- Keeps a drone's battery from sliding backward; the crew takes it out and puts it back by hand at each battery change, because the battery slides 75 mm aft on the tray before it lifts out.
- Datum: top of the battery tray, at the battery's nominal rear face; y aft.
- Battery: 2.1 kg, 102 wide, 77 high, soft-walled. Its length varies by ±2.5 mm.
- A foam pad 2 mm thick, 40 wide, from 3 to 17 mm above the tray, is glued to the stop and touches the battery.
- Tray: ends at y 48. An M3 nut is fixed in it at y 14.
- Thumb screw: M3 × 6, with a 6 mm collar 5 high under a 12 mm head.
- Load: 21 N, the battery's weight with the aircraft standing on its tail.
- 400 a year, indoors in the body.

The stop has to give a flat face to a soft battery and follow its length, and a bent angle with a slot does both. I cut it by laser from 1.5 mm 5052-H32, which bends without cracking, then fold it once at 1.5 mm inside radius and anodise it.

It is 40 wide, with a foot 22 long and an upright 16 high that backs the pad. The slot is 9 × 3.4 mm, so the stop moves 3 either way, just over the battery's tolerance. The slot's middle lies 12 behind the upright's face, where the screw's head clears the upright even at the end of travel.

The load acts about 10 mm up: 0.2 N·m. Beside the slot the foot has 36.6 × 1.5² / 6 = 13.7 mm³, so the stress is 15 MPa. The screw's friction holds the stop in place; finger-tight is enough for 21 N.

The four free corners, two on the upright and two on the foot, are rounded to 3 mm in the laser's outline, and all edges are deburred before anodising. In a hand beside a soft lithium battery, square corners could cut a finger or pierce a cell, which may then burn.

The part in build123d (millimetres):

```python
"""Battery stop. An angle that is pushed against the battery's rear end and held by a thumb screw.

y = 0 is the upright's front face, 2 aft of the battery's nominal rear face, and z = 0 is the top of the tray.
"""

from build123d import *

BENT_T = 1.5
BENT_R = 1.5
STOP_W, STOP_L, STOP_H, STOP_SCREW, STOP_SLOT, STOP_R = 40, 22, 16, 12, 9, 3
M3_CLEAR = 3.4
CUT = Mode.SUBTRACT


def outline(corners, both=False):
    """A face through corners (x, y) or (x, y, radius); both: they are one half, mirrored about x = 0."""
    if both:
        corners = [*corners, *((-c[0], *c[1:]) for c in corners[::-1])]
    if sum(a[0] * b[1] - a[1] * b[0] for a, b in zip(corners, [*corners[1:], corners[0]])) < 0:
        corners = corners[::-1]
    with BuildSketch() as sketch:
        Polygon(*[c[:2] for c in corners], align=None)
        for corner in corners:
            if len(corner) > 2:
                fillet(sketch.vertices().sort_by_distance(corner[:2])[0], corner[2])
    return sketch.sketch.face()


def along_x(face, x0, x1):
    """An outline in y and z, drawn out from x0 to x1."""
    return Solid.extrude(Plane.YZ.offset(x0) * face, (x1 - x0, 0, 0))


section = outline([(0, STOP_H), (0, 0, BENT_R + BENT_T), (STOP_L, 0), (STOP_L, BENT_T), (BENT_T, BENT_T, BENT_R), (BENT_T, STOP_H)])
with BuildPart() as stop:
    add(along_x(section, -STOP_W / 2, STOP_W / 2))
    fillet(stop.edges().filter_by(lambda edge: edge.length < BENT_T + 0.1), STOP_R)  # the four free corners, to spare hands and the battery; all edges are deburred
    with BuildSketch():
        with Locations((0, STOP_SCREW)):
            SlotOverall(STOP_SLOT, M3_CLEAR, rotation=90)
    extrude(amount=BENT_T, mode=CUT)

result = stop.part
```
